A box hangs from a rail by two clamps near its front, and this part carries the weight of its back to one of them. Depths are from the jacket's front edge, heights from the box's underside. The part lies against the clamp's side, where two 4 mm pins stand out 24 and 69 back and two M4 screws arrive 34 and 58 back, all at height 215.3. The pins' distance may vary by 0.2. In front it must hold the plastic frame, whose back is 10 back, by a socket for a 5 mm dowel at height 217.85; behind, it meets a bulkhead at 315 with a hole for an M4 screw at the same height. The loads are at most about 38 N at the frame, with a drawer open, and 29 N at the bulkhead. The roof space spans heights 206.5 to 225.5, and insulation is wanted below the part. Each box has two, so 600 a year.

This is a cantilever 246 mm long from the rear pin to the bulkhead. Square 6061-T6 bar of 12.7 mm, sawn to 304.5 mm and drilled in a jig, needs only one slot milled.

The moment is 29 x 246 = 7.1 N m. At the rear pin's slot a section modulus of 213 mm³ remains, which gives 33 MPa, far below yield. Stiffness matters more: the end sags by about 1 mm. A taller bar would sag less, but this one leaves only 5 mm for insulation below it.

The front pin fits a 4.03 mm hole. The rear one gets a slot, 4.05 mm high and 4.6 long, so it still fixes the angle but lets the pins' distance vary. The M4 cross threads go right through. The front end has a press-fit hole 9 mm deep for the dowel, the rear end an M4 thread 12 mm deep.

The part in OpenSCAD (millimetres):

```openscad
// Hanger bar. y is the depth from the jacket's front edge; z = 0 is the bar's middle, 217.85 above the box's underside.

$fn = 96;

M4_PITCH = 0.7;
BULKHEAD_Y = 315;
FRAME_BACK = 10;
CLAMP_Z = 211.5;
BAR = 12.7;
BAR_THREAD = 12;
BAR_SCREW_Y = [34, 58];
BAR_SCREW_Z = 215.3;
DOWEL_D = 5;
DOWEL_IN = 8;
PIN_D = 4;
PIN_Y = [24, 69];
PIN_SLOT = [PIN_D + 0.6, PIN_D + 0.05];  // the rear pin's seat runs along the bar, so that the pins' distance may vary
BAR_Y = FRAME_BACK + 0.5;
BAR_Z = CLAMP_Z + BAR / 2;
eps = 0.01;

// A blind hole down from the origin.
module drilled(d, depth) {
    translate([0, 0, -depth])
        cylinder(d = d, h = depth + eps);
}

// Blind threads, drilled three pitches deeper.
module tapped(d, pitch, depth) {
    drilled(d, depth);
    drilled(d - pitch, depth + 3 * pitch);
}

// A hole across the bar, at the height of its screws.
module cross_hole(y, d) {
    translate([0, y, BAR_SCREW_Z - BAR_Z])
        rotate([0, 90, 0])
            cylinder(d = d, h = BAR + 2 * eps, center = true);
}

module slot(size) {
    hull()
        for (side = [-1, 1])
            translate([side * (size[0] - size[1]) / 2, 0])
                circle(d = size[1]);
}

difference() {
    translate([-BAR / 2, BAR_Y, -BAR / 2])
        cube([BAR, BULKHEAD_Y - BAR_Y, BAR]);

    for (y = BAR_SCREW_Y)
        cross_hole(y, 4);
    cross_hole(PIN_Y[0], PIN_D + 0.03);

    translate([0, PIN_Y[1], BAR_SCREW_Z - BAR_Z])
        rotate([90, 0, 90])
            linear_extrude(BAR + 2 * eps, center = true)
                slot(PIN_SLOT);

    translate([0, BAR_Y, 0])
        rotate([90, 0, 0])
            drilled(DOWEL_D - 0.02, DOWEL_IN + 1);

    translate([0, BULKHEAD_Y, 0])
        rotate([-90, 0, 0])
            tapped(4, M4_PITCH, BAR_THREAD);
}
```
